- Holds a motor and a rotor shaft in gear inside a toy quadcopter's pod.
- Datum: rotor axis, seating plane; x outward.
- Bushes: two, 4 mm (+0.03) across, 1.5 long; lower face at 0, upper face at 11.8.
- Motor: 8.5 x 20 mm, axis at x -13.2 ±0.055, shaft down, face at -4.1. It sheds about 1 W at hover, 2.3 at peak.
- Main gear: 23.3 mm across, top at -4.7; its hub runs up to the lower bush.
- Lower shell: ledges from 12.1 mm each side; 3 mm boss at x 13.9, rising to 2.7; 1.4 mm screw at x -25.2.
- Upper shell: ribs press down at 1.2. Its collar, bore 6.5, surrounds the upper bush; its hood leaves 12 mm width round the motor at 8.7, and less above.
- Loads: 0.55 N of lift, 6.1 mN m, tooth force 0.57 N; rotor at 77 to 102 Hz.
- 400,000 a year.

The gear centres matter most, so one moulding holds both bush seats and the motor. Nylon stands the motor's heat and is tough enough for press fits. The price is that it swells in damp.

A ring of 13 mm radius and 1.2 mm thick is trapped between the shells, located by the nose boss and held by the tail screw. From it rises the bearing tower, 5.7 mm across at the top, which clears the collar by 0.4 mm. The rotor would rock a bare tower, so gussets 0.8 mm wide brace it on three sides and a web ties it to the motor's sleeve on the fourth.

The bush seats are 3.92 mm, a grip of 0.08. In the sleeve, four crush ribs take up the can's tolerance with 0.2 mm of grip across it. A window 4.2 x 5.2 mm on each side lets heat out, and each needs a slide. The lip under the motor is cut back where the main gear passes.

The model, in CadQuery:

```python
"""Motor carrier. The rotor's axis is z, x runs outward, and heights count from the floor under the craft: the seating plane is at z = 73.8."""

import math
import cadquery as cq

DRAFT = 1
SLOPE = math.tan(math.radians(DRAFT))
BUSH_GRIP = 0.08
PLAY = 0.1
CLEAR_D = 1.6
POD_TOP = 82
POD_KEEL = 68
COLLAR_TOP = 85.6
NOSE_SCREW = 13.9
NOSE_BOSS_D = 3
MODULE = 0.3
PINION_TEETH = 12
GEAR_TEETH = 76
MOTOR_X = -MODULE * (PINION_TEETH + GEAR_TEETH) / 2
MOTOR_D = 8.5
MOTOR_Z = 69.7
MOTOR_GRIP = 0.2
CARRIER_Z, CARRIER_T, RING_R, RING_W, TOWER_D, TOWER_BORE = 73.8, 1.2, 13, 1, 5.7, 3.2
HOLSTER_D, HOLSTER_TOP, HOLSTER_LIP, HOLSTER_MOUTH, WINDOW_W, WINDOW_Z = 10.1, 82.5, 0.6, 6, 4.2, (75.8, 81)
TAIL_SCREW, TAIL_W, WEB = -25.2, 4, 0.8
BUSH_D = 4
BUSH_L = 1.5


def turned(points):
    """A solid turned about z from its (radius, height) corners."""
    return cq.Workplane("XZ").polyline(points).close().revolve(360, (0, 0, 0), (0, 1, 0))


def pin(d, tip, root, slope=SLOPE):
    """A drafted boss or hole along z: d across at the height tip, wider toward the height root."""
    return turned([(0, tip), (d / 2, tip), (d / 2 + slope * abs(root - tip), root), (0, root)])


def bore(d, floor, mouth, lead=0.3):
    """A straight seat along z, with a lead-in at its mouth."""
    back = math.copysign(lead, floor - mouth)
    return turned([(0, floor), (d / 2, floor), (d / 2, mouth + back), (d / 2 + lead * 0.6, mouth), (0, mouth)])


def wedge_between(first, second):
    """A loft between two level rectangles, each (x0, x1, y0, y1, z)."""
    x0, x1, y0, y1, z = first
    u0, u1, v0, v1, w = second
    return (
        cq.Workplane("XY", origin=(0, 0, z))
        .moveTo((x0 + x1) / 2, (y0 + y1) / 2)
        .rect(x1 - x0, y1 - y0)
        .workplane(offset=w - z)
        .moveTo((u0 + u1) / 2, (v0 + v1) / 2)
        .rect(u1 - u0, v1 - v0)
        .loft(ruled=True)
    )


def block(x0, x1, y0, y1, tip, root, slope=SLOPE):
    """A drafted rib or pocket along z: of these sizes at the height tip, wider toward the height root."""
    more = slope * abs(root - tip)
    return wedge_between((x0, x1, y0, y1, tip), (x0 - more, x1 + more, y0 - more, y1 + more, root))


def at_motor(shape):
    return shape.translate((MOTOR_X, 0, 0))


def turn(shape, angle):
    return shape.rotate((0, 0, 0), (0, 0, 1), angle)


def holster_bore():
    """The room for a motor: drafted, with four straight ribs that grip the can."""
    room = pin(MOTOR_D + 0.2, MOTOR_Z, HOLSTER_TOP, SLOPE * 0.6)
    rib = wedge_between((0, 1, -0.4, 0.4, MOTOR_Z), (0, 1, -0.25, 0.25, HOLSTER_TOP - 1))
    rib = rib.translate(((MOTOR_D - MOTOR_GRIP) / 2, 0, 0))
    for angle in (45, 135, 225, 315):
        room = room.cut(turn(rib, angle))
    return at_motor(room)


def holster_window(reach=HOLSTER_D):
    """The can sheds its heat through one of these on each side."""
    return block(MOTOR_X - WINDOW_W / 2, MOTOR_X + WINDOW_W / 2, -reach, -MOTOR_D / 4, *WINDOW_Z, slope=0)


def gear_room():
    """The lip under the motor stops short of the main gear."""
    return pin(MODULE * GEAR_TEETH + 2, MOTOR_Z + PLAY, POD_KEEL)


top = CARRIER_Z + CARRIER_T
seat = cq.Workplane("XY", origin=(0, 0, CARRIER_Z))
carrier = (
    seat.circle(RING_R).circle(RING_R - RING_W).extrude(CARRIER_T)
    .union(seat.rect(RING_W, 2 * RING_R - RING_W).extrude(CARRIER_T))
    .union(seat.moveTo(RING_R / 2, 0).rect(RING_R, RING_W).extrude(CARRIER_T))
    .union(seat.moveTo(RING_R - 1.2, 0).rect(4, NOSE_BOSS_D + 2.4).extrude(CARRIER_T).edges("|Z").fillet(0.8))
    .union(
        seat.moveTo((TAIL_SCREW + MOTOR_X) / 2, 0)
        .slot2D(MOTOR_X - TAIL_SCREW + TAIL_W, TAIL_W)
        .extrude(CARRIER_T)
    )
    .cut(seat.moveTo(NOSE_SCREW, 0).circle(NOSE_BOSS_D / 2 + PLAY).extrude(CARRIER_T))
    .cut(seat.moveTo(TAIL_SCREW, 0).circle(CLEAR_D / 2).extrude(CARRIER_T))
)
carrier = (
    carrier
    .union(pin(TOWER_D, COLLAR_TOP, CARRIER_Z, SLOPE * 0.6))
    .union(at_motor(pin(HOLSTER_D, HOLSTER_TOP, CARRIER_Z, SLOPE * 0.6)))
    .union(at_motor(pin(HOLSTER_D, MOTOR_Z - HOLSTER_LIP, CARRIER_Z, SLOPE * 0.6 * (HOLSTER_TOP - CARRIER_Z) / (CARRIER_Z - MOTOR_Z + HOLSTER_LIP))))
)

# Web to the tower, and gussets on the tail and on the three spokes; those at the sides keep the tower from rocking with the rotor
gusset = wedge_between((0, RING_R - 3, -WEB / 2, WEB / 2, top), (0, TOWER_D / 2, -WEB / 2 + 0.1, WEB / 2 - 0.1, top + 5))
carrier = (
    carrier
    .union(block(MOTOR_X, 0, -WEB / 2, WEB / 2, POD_TOP - 1, CARRIER_Z, slope=SLOPE * 0.6))
    .union(wedge_between((TAIL_SCREW + 2, MOTOR_X, -WEB / 2, WEB / 2, top), (MOTOR_X - HOLSTER_D / 2, MOTOR_X, -WEB / 2 + 0.1, WEB / 2 - 0.1, top + 3)))
)
for angle in (-90, 0, 90):
    carrier = carrier.union(turn(gusset, angle))

window = holster_window()
carrier = (
    carrier
    .cut(holster_bore())
    .cut(window)
    .cut(window.mirror("XZ"))
    .cut(gear_room())
    .cut(at_motor(pin(HOLSTER_MOUTH, MOTOR_Z, POD_KEEL)))
    .cut(pin(TOWER_BORE, CARRIER_Z, COLLAR_TOP, SLOPE * 0.6))
    .cut(bore(BUSH_D - BUSH_GRIP, CARRIER_Z + BUSH_L, CARRIER_Z))
    .cut(bore(BUSH_D - BUSH_GRIP, COLLAR_TOP - BUSH_L, COLLAR_TOP))
)

result = carrier
```
